A mower's electrical box, made of 3 mm aluminium sheet, is deep in the middle and narrower at its ends. At the left rear this leaves an open step, which this part closes. It also helps to carry the battery. Datum: x rearward from the rear axle, y negative to the left, z above ground, in mm.

- Outside faces wanted at x 68 (from y -250 to -312) and at y -250 (from x 68 to the rear wall).
- Floor top at z 138; roof underside at z 218; rear wall's inner face at x 145. The roof's rear bend has an inside radius of 4.
- A motor carrier inside takes two M6 bolts through the x 68 face, at y -293, z 161 and 195.
- The battery's side plate takes two M6 bolts from outside on the y -250 face, at x 92 and 128, z 178. It bears half of 5.2 kg centred at x 210, tripled over bumps.
- Rain-tight; 800 a year.

Two walls at a right angle, closed between them: one folded sheet gives both and saves a seam at the corner. I use 3 mm 5052-H32, the box's own material, so that it welds to the roof, floor and rear wall.

It is 80 mm high and fills the space between floor and roof. The upper rear corner is rounded to 4 mm, because it sits in the inside of the roof's bend; a square corner would stand off and leave a gap to fill with weld.

The outboard leg has two 6.6 mm clearance holes for the motor carrier's bolts. The other leg has two 8.75 mm holes for pressed-in M6 nuts, so the battery plate can be bolted on from outside with the box shut.

Half the battery, tripled, is 77 N at 100 mm from the middle of those bolts. Over their 36 mm spacing, and with its share of the weight, the rear bolt takes about 250 N, little for M6.

The part in FreeCAD (millimetres):

```python
"""Box corner left. Closes the step between the middle and an end; the left one carries the battery, the right one the main switch."""

from math import sqrt

import FreeCAD as App
import Part
from FreeCAD import Vector

FORE = Vector(-1, 0, 0)
AFT = Vector(1, 0, 0)
RIGHT = Vector(0, 1, 0)
PLATE, SHEET, STRIP = 3.04, 1.9, 1.52  # stock thicknesses
BEND_R = {PLATE: 4, SHEET: 2, STRIP: 2}
BEND = PLATE + BEND_R[PLATE]
CLEAR = {3: 3.4, 4: 4.5, 5: 5.5, 6: 6.6, 8: 9}
CLINCH_HOLE = {4: 5.41, 5: 6.35, 6: 8.75}  # self-clinching nuts


def pierce(shape, points, d, way, reach=4):
    """Holes through the sheet at each point."""
    return shape.cut([Part.makeCylinder(d / 2, 2 * reach, p - way * reach, way) for p in points])


AXLE_Z = 178
BOX_X, BOX_Z, BOX_Y, BOX_END_X, BOX_END_Y = (-64, 148), (135, 221), 250, 68, 312
FLOOR_TOP, ROOF = BOX_Z[0] + PLATE, BOX_Z[1] - PLATE
END_WALL_Y = 293
END_WALL_Z = (161, 195)
SIDE_PLATE_BOLTS = (92, 128)

x, y, rear = BOX_END_X - PLATE, BOX_Y - PLATE, BOX_X[1] - PLATE

# The bent sheet in plan, extruded from floor to roof
centre = Vector(x + BEND, -y - BEND, FLOOR_TOP)
slant = (FORE + RIGHT) / sqrt(2)
r = BEND_R[PLATE]
outer = [centre + RIGHT * BEND, centre + slant * BEND, centre + FORE * BEND]
inner = [centre + FORE * r, centre + slant * r, centre + RIGHT * r]
wall_end = [Vector(x, -BOX_END_Y, FLOOR_TOP), Vector(x + PLATE, -BOX_END_Y, FLOOR_TOP)]
plate_end = [Vector(rear, -y - PLATE, FLOOR_TOP), Vector(rear, -y, FLOOR_TOP)]
profile = Part.Wire([
    Part.Arc(*outer).toShape(),
    Part.LineSegment(outer[2], wall_end[0]).toShape(),
    Part.LineSegment(wall_end[0], wall_end[1]).toShape(),
    Part.LineSegment(wall_end[1], inner[0]).toShape(),
    Part.Arc(*inner).toShape(),
    Part.LineSegment(inner[2], plate_end[0]).toShape(),
    Part.LineSegment(plate_end[0], plate_end[1]).toShape(),
    Part.LineSegment(plate_end[1], outer[0]).toShape(),
])
corner = Part.Face(profile).extrude(Vector(0, 0, ROOF - FLOOR_TOP))

# Upper rear corner of the plate
top_rear = Vector(rear, -y - PLATE / 2, ROOF)
corner = corner.makeFillet(r, [e for e in corner.Edges if e.CenterOfMass.distanceToPoint(top_rear) < 0.01])

corner = pierce(corner, [Vector(x, -END_WALL_Y, z) for z in END_WALL_Z], CLEAR[6], AFT)
corner = pierce(corner, [Vector(u, -y, AXLE_Z) for u in SIDE_PLATE_BOLTS], CLINCH_HOLE[6], RIGHT)

result = corner
Part.show(result)
```
